We need the middle limb of a three-limb core for a 630 kVA transformer. It carries one phase's flux, at 11.55 V a turn and 50 Hz, and should stay below 1.7 T. Its idle loss counts towards the 6.8 kW allowed for the whole transformer.

Measured from the limb's centre, the yokes' centrelines lie 335 mm above and below. Each yoke is 210 mm high and 204 mm thick, with a 90° notch whose point is on its centreline. Its layers will repeat whatever widths and thicknesses you choose. The coil's insulating tube has a bore of 220 mm and should find support on the limb. On one side, a strip of insulation 60 mm wide stands 102.2 mm from the axis.

The core works in hot oil day and night. Quantity: 200 a year.

The limb has to fill a round bore with flat sheets. I use 0.27 mm grain-oriented steel, cut as mitred strips and stacked step-lap. The grain then runs along the flux, and thin sheets keep eddy losses down.

Five widths, 210, 190, 160, 120 and 70 mm, build up to a stack of 204 mm. Their section is 34,060 mm2, or about 0.0327 m2 of steel at 96 % fill. That gives 11.55 / (4.44 x 50 x 0.0327) = 1.6 T. A plain square in the same bore would have only 24,200 mm2 and reach 2.2 T, which is saturation.

The corners of the first four steps lie on a circle of 219 to 220 mm, so they back the coil's tube at sixteen points. Both ends are 90° points, 670 mm from tip to tip, that fill the yokes' notches; a square end would leave a gap there. The cut edges are varnished.

CAD program (FreeCAD, mm):

```python
"""Middle limb. Its points stand in the yokes' notches."""

import FreeCAD as App
import Part
from FreeCAD import Vector


def about(size):
    return -size / 2, size / 2


def row(count, pitch):
    return [(k - (count - 1) / 2) * pitch for k in range(count)]


CORE_STEPS = (210, 64), (190, 110), (160, 150), (120, 184), (70, 204)  # width of the sheets, stack
CORE_WINDOW = 460
YOKE = CORE_STEPS[0][0]
YOKES = about(CORE_WINDOW + YOKE)


def prism(points, span):
    """Extrudes a profile of (x, z) points over a span in Y."""
    corners = [Vector(x, span[0], z) for x, z in points]
    face = Part.Face(Part.makePolygon(corners + corners[:1]))
    return face.extrude(Vector(0, span[1] - span[0], 0))


steps = []
for wide, stack in CORE_STEPS:
    across = row(3, wide / 2)
    points = [(x, YOKES[0] + abs(x)) for x in across] + [(x, YOKES[1] - abs(x)) for x in across[::-1]]
    steps.append(prism(points, about(stack)))

result = steps[0].multiFuse(steps[1:]).removeSplitter()
Part.show(result)
```
